The jaws of a small walking robot's claw straddle its 1 mm thick body plate. Each jaw has one plate below and one above, and this piece is the fixed pivot for the lower one. Heights are from the body plate's underside.

Directly below is the jaw's plate, 1 mm thick with a 5.5 mm hole. It must turn freely and be held up. The body plate has a 3.5 mm hole. On top of it stands a separate sleeve, 4.4 mm tall with a 3.5 mm bore, on which the upper jaw plate turns; the two pivots must share one axis. An M2 x 6 screw with a 0.3 mm washer comes down through the sleeve and should clamp sleeve, body plate and this piece together.

The jaw pushes sideways with up to 26 N. The body plate is 22.5 mm above the table, and the robot walks over things 15 mm high. Yearly need: 600.

One stepped pin can do all three jobs: carry the jaw, centre the sleeve and take the screw. From below, it has an 8 mm head 0.8 mm thick, a 5.46 mm neck 1.2 mm long and a 3.47 mm spigot 5 mm long.

The neck's upper shoulder seats against the body plate, so clamping leaves the 1 mm jaw plate 0.2 mm of float above the head. Its play on the neck is 0.04 mm. The head reaches only 2 mm below the body plate, which keeps 20.5 mm over the table.

The spigot passes through the plate and into the sleeve, but ends 0.4 mm short of the sleeve's top, so the washer presses on the sleeve and not on the spigot. A 0.3 mm chamfer leads it in. The M2 thread runs right through and gives the screw over 5 mm of grip.

Turning it from C360 brass in one chucking keeps neck and spigot on one axis. Nickel plating finishes it.

CAD program (build123d, mm):

```python
"""Pivot pin."""

from functools import cache
from build123d import *

SHEET = 1.0
M2 = 2.0
BREAK, LEAD_IN = 0.1, 0.3  # edges and mouths of the turned pieces, and the tip of a spigot
JAW_PLAY = 0.1
BUSH_SEAT = 3.5
BUSH_NECK = SHEET + 2 * JAW_PLAY
PIVOT_SEAT, PIVOT_PLAY = 5.5, 0.04  # both plates of a jaw turn on its pivot
PIVOT_D = PIVOT_SEAT - PIVOT_PLAY
PIVOT_HEAD, SPIGOT_D, SPIGOT_L = (8.0, 0.8), BUSH_SEAT - 0.03, 5.0
ON_BASE = (Align.CENTER, Align.CENTER, Align.MIN)


@cache
def make_pivot_pin():
    """The lower jaw plate turns on its neck and lies on its head. The spigot goes up through the body plate and centres the sleeve.

    z = 0 is the head's underside, 2 mm below the body plate's underside.
    """
    head_d, head_t = PIVOT_HEAD
    with BuildPart() as pin:
        Cylinder(head_d / 2, head_t, align=ON_BASE)
        Cylinder(PIVOT_D / 2, head_t + BUSH_NECK, align=ON_BASE)
        Cylinder(SPIGOT_D / 2, head_t + BUSH_NECK + SPIGOT_L, align=ON_BASE)
        chamfer(pin.edges().filter_by(GeomType.CIRCLE).sort_by(Axis.Z)[-1], LEAD_IN)
        Hole(M2 / 2)
        ends = pin.edges().filter_by(GeomType.CIRCLE).group_by(Axis.Z)
        chamfer(ends[0] + ends[-1].sort_by(SortBy.RADIUS)[:1], BREAK)
    return pin.part


result = make_pivot_pin()
```
